We need the base of a welded pedestal that carries a 500 kg take-out robot on top of a moulding press. Measure from the centre of its underside.

- Below: the press's flat platen, with M20 holes at x ±70 and ±210, y ±122 mm.
- Above: six box posts are welded on. Together they cover x ±310, y ±82.6 mm.
- Upright ribs 6.35 mm thick stand at x 0 and ±280, and run outward from the posts' faces to y ±144.6 mm.

The robot's overhang and braking together tip the pedestal with 8.5 kN m along x and 2.3 kN m along y. Worked down, one M20 screw sees up to 6 kN of pull. The underside must sit flat on the platen after all the welding. Indoors, some oil. 100 a year.

The plate has to spread six posts onto eight screws and still be flat after welding. It is laser-cut from S235, which welds readily to the posts.

- **Outline:** 660 x 300 mm with 12 mm corners. That leaves 20 mm beyond the posts' ends and about 5 mm beyond the ribs for weld beads.
- **Thickness:** 23 mm finished. A screw pulls 39 mm outside the post's face: 6 kN x 39 mm = 234 N m. Over the 140 mm between screws, that bends the plate to 19 MPa. The thickness serves flatness and stiffness more than strength.
- **Holes:** eight of 22 mm, which gives the M20 screws 2 mm of play to meet the platen's threads.

Welding heat would bow the underside and shift any holes cut before it. So the finished pedestal is stress relieved first; only then is the underside faced and the holes drilled.

The part in build123d (millimetres):

```python
"""Foot plate."""

from build123d import *

SIDES = (-1, 1)
FOOT_T = 23
FOOT, ANCHOR_D, ANCHOR_X, ANCHOR_Y = (660, 300), 22, (-210, -70, 70, 210), 122  # M20 to the platen, holes
CUT = Mode.SUBTRACT


def barrel(d, z0, z1, mode=Mode.ADD, at=((0, 0),)):
    """Cylinders along Z, at points or places."""
    with Locations(*at), Locations((0, 0, (z0 + z1) / 2)):
        Cylinder(d / 2, abs(z1 - z0), mode=mode)


def rounded(width, height, radius, plane=Plane.XY, at=((0, 0),)):
    with BuildSketch(plane) as sketch:
        with Locations(*at):
            RectangleRounded(width, height, radius)
    return sketch.sketch


with BuildPart() as part:
    extrude(rounded(*FOOT, 12), FOOT_T)
    barrel(ANCHOR_D, 0, FOOT_T, CUT, [(x, side * ANCHOR_Y) for x in ANCHOR_X for side in SIDES])

result = part.part
```
